In a robot's wrist a 17 mm shaft runs through a hollow trunnion, and we need the piece that keeps two things on it apart. On one side is the inner ring of a needle bearing. On the other, 21.5 mm away, is a 17 × 24 mm shim with a gear hub behind it.

The piece turns with the shaft. The trunnion round it has a 24 mm bore and turns at a different speed, so they mustn't touch. An M6 screw at the shaft's end clamps the whole stack; allow 10 kN. The bevel gear's thrust, about 0.7 kN at peak, takes the same path. The shim sets the gear's position to 0.01 mm, so the end faces must be parallel. It runs in oil. Quantity: 1,000 a year.

A plain ring in pure compression does this job, so I cut it from drawn tube of 42CrMo4 and face both ends. Starting from tube leaves no bore to drill.

The tube is 22 mm outside and 18 mm inside. Outside, that leaves 1 mm all round to the trunnion's 24 mm bore. Inside, it slips over the 17 mm shaft with 0.5 mm all round; it needs no fit, because the clamped faces hold it. If it is clamped as far off centre as that play allows, 1 − 0.5 = 0.5 mm is left to the trunnion at the closest point, so it still runs clear.

The ends are chamfered by 0.5 mm inside and out, which leaves π/4 × (21² − 19²) = 63 mm² of face. Clamp and thrust together give 10,700 / 63 = 170 MPa there, well below what this steel bears.

The length is 21.5 mm. It needs no closer tolerance than turning gives, since the shim is ground to suit. What counts is that the two faces are parallel.

CAD program (CadQuery, mm):

```python
"""Cross spacer. z runs outward along the shaft from the wrist's centre: the end at the needle bearing lies at z = 39, the end at the shim at z = 60.5."""

import cadquery as cq

LEAD_IN = 0.5

SHIM_T = 1
CROSS_BEARING_Y = (26, 39)
RING_HUB = (61.5, 79)
RING_SHIM_Y = RING_HUB[0] - SHIM_T

result = (
    cq.Workplane("XY", origin=(0, 0, CROSS_BEARING_Y[1]))
    .circle(22 / 2)
    .circle(18 / 2)
    .extrude(RING_SHIM_Y - CROSS_BEARING_Y[1])
    .faces("<Z or >Z")
    .edges()
    .chamfer(LEAD_IN)
)
```
